- Four per product join a pressed stainless 304 cover to the floor plate beneath it, with no fixing visible on the cover's outside.
- Datum: the axis of an M4 x 6 screw, driven from below through the 1.52 mm floor.
- The cover's side leans inward by 16.1° from upright. Its inner face is 11.2 mm outboard of the datum at floor level.
- A battery stands 8.8 mm inboard; another bracket's foot begins 16 mm along the side.
- On the side away from the battery, a circuit board's edge is 7.8 mm inboard, 6.5 mm above the floor. The lug comes down past it with the cover.
- Load: the 4.5 kg product lifted by one side of the cover. Two lugs share it, with a factor of three for a jerk: 66 N each.
- The screw is undone at every service.
- 8,000 a year.

The outside must stay clean, so the lug is welded to the cover from inside. That calls for stainless 304 like the cover's, and a leg that lies flat on the leaning side. One fold does it: a foot on the floor and a leg 13 mm high that leans inward by the same 16.1°.

Laser-cut 1.52 mm sheet is enough. The screw pulls 10.2 mm from the leg's line, and 66 N there bends the 24 mm wide foot to about 73 MPa.

The sheet would hold only two turns of an M4 thread, too few for repeated service. The foot has a Ø5.4 mm hole for a clinch nut instead.

The foot ends 7 mm inboard of the screw, 1.8 mm short of the battery and 0.8 mm short of the circuit board's edge, which it passes on the way down. Its width leaves 4 mm to the neighbouring bracket.

CAD program (OpenSCAD, mm):

```openscad
// Lug.

$fn = 96;

T = 1.52;
CORNER_R = 3;
WIDTH = 270;
HEIGHT = 80;
TOP_WIDTH = 226;
FOOT_H = 4;
SPLAY = atan((WIDTH - TOP_WIDTH) / 2 / (HEIGHT - FOOT_H));
CLINCH_HOLE = 5.4;
LUG_X = 121.8;
LUG_W = 24;
LUG_TOE = 7;
LUG_H = 13;
LUG_HEEL = WIDTH / 2 - 1.5 * T / cos(SPLAY) - 1.5 * T * tan(SPLAY) - LUG_X;  // the lug's leg lies on the splayed side

// half the sheet's thickness, measured across the leg and along the foot
tip_x = T / 2 * cos(SPLAY);
tip_z = T / 2 * sin(SPLAY);
miter = T / 2 * (1 + sin(SPLAY)) / cos(SPLAY);
leg_x = LUG_HEEL - LUG_H * tan(SPLAY);
leg_z = T / 2 + LUG_H;

eps = 0.01;

// the bend, with an inside radius of one thickness
bend_x = LUG_HEEL - 3 * miter;
bend_z = 2 * T;
bend_steps = 32;

function bend(r, from, to) = [
    for (i = [0 : bend_steps])
        let (a = from + (to - from) * i / bend_steps)
        [bend_x + r * cos(a), bend_z + r * sin(a)]
];

module strip() {
    rotate([90, 0, 0])
        linear_extrude(LUG_W, center = true)
            polygon(concat(
                [[-LUG_TOE, 0]],
                bend(2 * T, -90, SPLAY),
                [
                    [leg_x + tip_x, leg_z + tip_z],
                    [leg_x - tip_x, leg_z - tip_z]
                ],
                bend(T, SPLAY, -90),
                [[-LUG_TOE, T]]
            ));
}

// cuts both corners round at a strip end that faces +x
module end_corners() {
    linear_extrude(T + 2 * eps, center = true)
        for (side = [0, 1])
            mirror([0, side])
                translate([-CORNER_R, LUG_W / 2 - CORNER_R])
                    difference() {
                        square(CORNER_R + eps);
                        circle(CORNER_R);
                    }
}

difference() {
    strip();

    // the corners at both ends of the strip
    translate([-LUG_TOE, 0, T / 2])
        rotate([0, 0, 180])
            end_corners();
    translate([leg_x, 0, leg_z])
        rotate([0, -90 - SPLAY, 0])
            end_corners();

    translate([0, 0, -eps])
        cylinder(h = T + 2 * eps, d = CLINCH_HOLE);
}
```
